Two folding guard arms pivot at the top rear of a ride-on pallet truck. Their discs, springs and stops could trap fingers, so a cover is needed. Datum: the pivot axis and the truck's centre line; x points to the rider.

- Moving discs reach 48 mm from the axis.
- The arms are 30 mm tubes that leave sideways along the axis, turn 90 degrees and can be pushed inward.
- Supports with M5 threads end at ±115 mm, at x −22, height −40.
- The hood behind slopes from x 16, height −213, to x −57, height 44. It shifts up to 2.5 mm, so the cover mustn't touch it.
- A fixed deck ends at x −67.
- The cover must come off with the arms in place.
- Knocks from knees; indoor use; 200 a year.

The cover has to go on past two arms that are already there, so it slides on from the rider's side. It is one ABS moulding, open toward the hood, with 3 mm walls, 3.8 mm at the lower edge, and 1.1 degrees of draft along that same direction.

A slot in each side wall lets the arm through. It is 33 mm wide at the pivot, 1.5 mm clear of the tube above, below and in front, and widens toward the open edge. It therefore forms in the tool's draw and needs no slide. The two 5.5 mm screw holes lie across the draw and are drilled after moulding.

Behind the tube, the slot has to stay open as far as the hood, 30 mm long and 34 mm high, or the cover couldn't pass the arm. A finger reaches the arm's spring there, 13 mm inside the wall, so the cover alone doesn't guard it. Each side therefore needs a separate 3 mm ABS plate, about 36 x 72 mm, which is asked of its designer as a piece of its own and isn't in this model. It closes the slot behind the tube, 1.5 mm clear of the tube and 3 mm clear of the hood. The plate goes on after the cover, under the same screw, an M5 x 12, and a rib on it fits the slot and keeps it from turning. The cover's slot and screw hole suit it as they are. The truck mustn't be used without both plates.

The front is rounded at 55 mm about the pivot. Inside, that leaves 4 mm to the moving discs and gives knees no edge; the outer edges have R6. The side walls sit against the supports, 115.1 mm from the centre.

The side walls and the lower edge follow the hood at a distance of 3 mm, more than the hood's 2.5 mm of float. The top wall's rear edge doesn't: on both sides of the 144 mm wide deck it stands 10 mm above the hood, where a slim finger would get in toward the discs, about 40 mm away. Five ribs under the top wall bar the way on each side. They reach down to 3 mm from the hood and leave gaps of 6.5 mm at most. A lip across the edge would lock the moulding onto the tool's core, so the ribs run along the draw, right to the front. With 0.6 degrees of draft on each face they grow from 1.5 mm at the rear to about 3.5 mm, which is thicker than the wall, so sink marks will show on top, most clearly toward the front.

CAD program (FreeCAD, mm):

```python
"""Arm cap. The pivot axis lies at x 385, z 868; y is 0 on the truck's centre line."""

import math
import FreeCAD as App
import Part
from FreeCAD import Vector

CLEAR = {3: 3.4, 4: 4.5, 5: 5.5, 6: 6.6, 8: 9, 10: 11}
HALF_W = 400
SKIN = 3
DRAFT = 1.1
SLOPE = math.tan(math.radians(DRAFT))
CORE_SLOPE = 0.01
HOOD_LOW = 283
HOOD_TOP = 918
HOOD_FRONT = 401
HOOD_KNEE = 655
HOOD_BROW = 328
HOOD_EDGE_R = 18
HOOD_KNEE_R = 150
ARM_AT = (385, 868)
ARM_D = 30
ARM_LUG_T = 20
ARM_LUG_Y = (3, 50)
CAP_R, CAP_SPACER, CAP_LOW, CAP_SCREW, CAP_GAP = 55, 45, 768, (363, 828), 3
CAP_INSIDE = ARM_LUG_Y[1] + ARM_LUG_T + CAP_SPACER + 0.1
CAP_RIB_Y, CAP_RIB_T = (77, 85, 93, 101, 109), 1.5  # on each side of the deck; thickness at the rear edge
DECK_X = (146, 318)
Z = Vector(0, 0, 1)
SIDES = (-1, 1)  # near, far


def rounded_path(corners):
    """Lines through the corners (point, radius), joined by arcs."""
    runs = []
    for k, (here, r) in enumerate(corners):
        if not r:
            runs.append((here, None, here))
            continue
        back = (corners[k - 1][0] - here).normalize()
        on = (corners[(k + 1) % len(corners)][0] - here).normalize()
        half = back.getAngle(on) / 2
        middle = here + (back + on).normalize() * (r / math.sin(half) - r)
        runs.append((here + back * (r / math.tan(half)), middle, here + on * (r / math.tan(half))))
    return joined(runs)


def joined(runs):
    edges = []
    for k, (start, middle, end) in enumerate(runs):
        if middle is not None:
            edges.append(Part.Arc(start, middle, end).toShape())
        following = runs[(k + 1) % len(runs)][0]
        if (following - end).Length > 1e-6:
            edges.append(Part.makeLine(end, following))
    return Part.Wire(edges)


def outline(*corners):
    """A face through corners (x, y) or (x, y, radius), given anticlockwise."""
    return Part.Face(rounded_path([(Vector(c[0], c[1], 0), c[2] if len(c) > 2 else 0) for c in corners]))


def belt(*circles):
    """The face that a belt encloses, laid anticlockwise round circles (x, y, radius)."""
    ways = [math.atan2(b[1] - a[1], b[0] - a[0]) - math.acos((a[2] - b[2]) / math.dist(a[:2], b[:2])) for a, b in zip(circles, circles[1:] + circles[:1])]
    runs = []
    for k, (x, y, r) in enumerate(circles):
        turn = (ways[k] - ways[k - 1]) % math.tau
        start, middle, end = [Vector(x + r * math.cos(a), y + r * math.sin(a), 0) for a in (ways[k - 1], ways[k - 1] + turn / 2, ways[k])]
        runs.append((start, middle if r else None, end))
    return Part.Face(joined(runs))


def beside(points, by):
    """The points of an open line, moved to its left."""
    points = [Vector(p[0], p[1], 0) for p in points]
    lefts = [Z.cross((b - a).normalize()) for a, b in zip(points, points[1:])]
    pairs = zip(lefts[:1] + lefts, lefts + lefts[-1:])
    moved = [p + (a + b) * (by / (1 + a.dot(b))) for p, (a, b) in zip(points, pairs)]
    return [(p.x, p.y) for p in moved]


def across(face, half):
    """A face sketched in (x, z), extruded to both sides of the centre line."""
    solid = face.extrude(Vector(0, 0, 2 * half))
    solid.Placement = App.Placement(Vector(0, half, 0), App.Rotation(Vector(1, 0, 0), 90))
    return solid


def hood_profile(wall, low, back):
    line = beside([(HOOD_FRONT, low), (HOOD_FRONT, HOOD_KNEE), (HOOD_BROW, HOOD_TOP - SLOPE * HOOD_BROW), (back, HOOD_TOP - SLOPE * back)], wall)
    return [(back, low), line[0], (*line[1], HOOD_KNEE_R - wall), line[2], (back, line[3][1])]


def cap_side(x, wall):
    """Half the cap's width at x."""
    return CAP_INSIDE + SKIN - wall - SLOPE * (x - CAP_SCREW[0])


def cap_body(wall):
    low, top = CAP_LOW - 15 + 2 * wall, ARM_AT[1] + CAP_R - wall
    profile = belt((*ARM_AT, CAP_R - wall), (280, top + SLOPE * (ARM_AT[0] - 280), 0), (280, low - 2, 0), (358, low, 0))
    rear, front = 270, 450
    sides = outline((rear, -cap_side(rear, wall)), (front, -cap_side(front, wall)), (front, cap_side(front, wall)), (rear, cap_side(rear, wall)))
    sides.translate(Vector(0, 0, 700))
    cap = across(profile, 2 * CAP_INSIDE).common(sides.extrude(Vector(0, 0, 300))).Solids[0]
    edges = [e for e in cap.Edges if abs(e.CenterOfMass.y) > 100 and e.CenterOfMass.x > 325]
    return cap.makeFillet(6 - wall, edges)


def cap_core():
    """The cap's inside, with grooves for the ribs that keep fingers out beside the deck."""
    inside, back, length = cap_body(SKIN), CAP_RIB_T / 2, ARM_AT[0] + CAP_R - DECK_X[1]
    front = back + CORE_SLOPE * length
    low = App.Placement(Vector(DECK_X[1], 0, HOOD_TOP - SLOPE * DECK_X[1]), App.Rotation(Vector(0, 1, 0), DRAFT))  # in line with the hood's roof
    ribs = []
    for y in [s * rib for rib in CAP_RIB_Y for s in SIDES]:
        rib = outline((0, y - back), (length, y - front), (length, y + front), (0, y + back)).extrude(Vector(0, 0, CAP_R))
        rib.Placement = low
        ribs.append(rib)
    return inside.cut(ribs)


def cap_moulding():
    outside, inside, seat = cap_body(0), cap_core(), hood_profile(-CAP_GAP, HOOD_LOW, 0)
    seat[3] = (*seat[3], HOOD_EDGE_R + CAP_GAP)
    cap = outside.cut(inside)
    cap = cap.cut(across(outline(*seat), HALF_W))
    cap = cap.common(Part.makeBox(200, 2 * HALF_W, 400, Vector(DECK_X[1] + 2, -HALF_W, 650)))
    return cap.cut(across(belt((*ARM_AT, ARM_D / 2 + 1.5), (300, ARM_AT[1], ARM_D / 2 + 3.5)), HALF_W))  # separate plates close the slots behind the tubes


screw = Part.makeCylinder(CLEAR[5] / 2, 2 * HALF_W, Vector(CAP_SCREW[0], HALF_W, CAP_SCREW[1]), Vector(0, -1, 0))
cap = cap_moulding().cut(screw)

result = cap.removeSplitter()
Part.show(result)
```
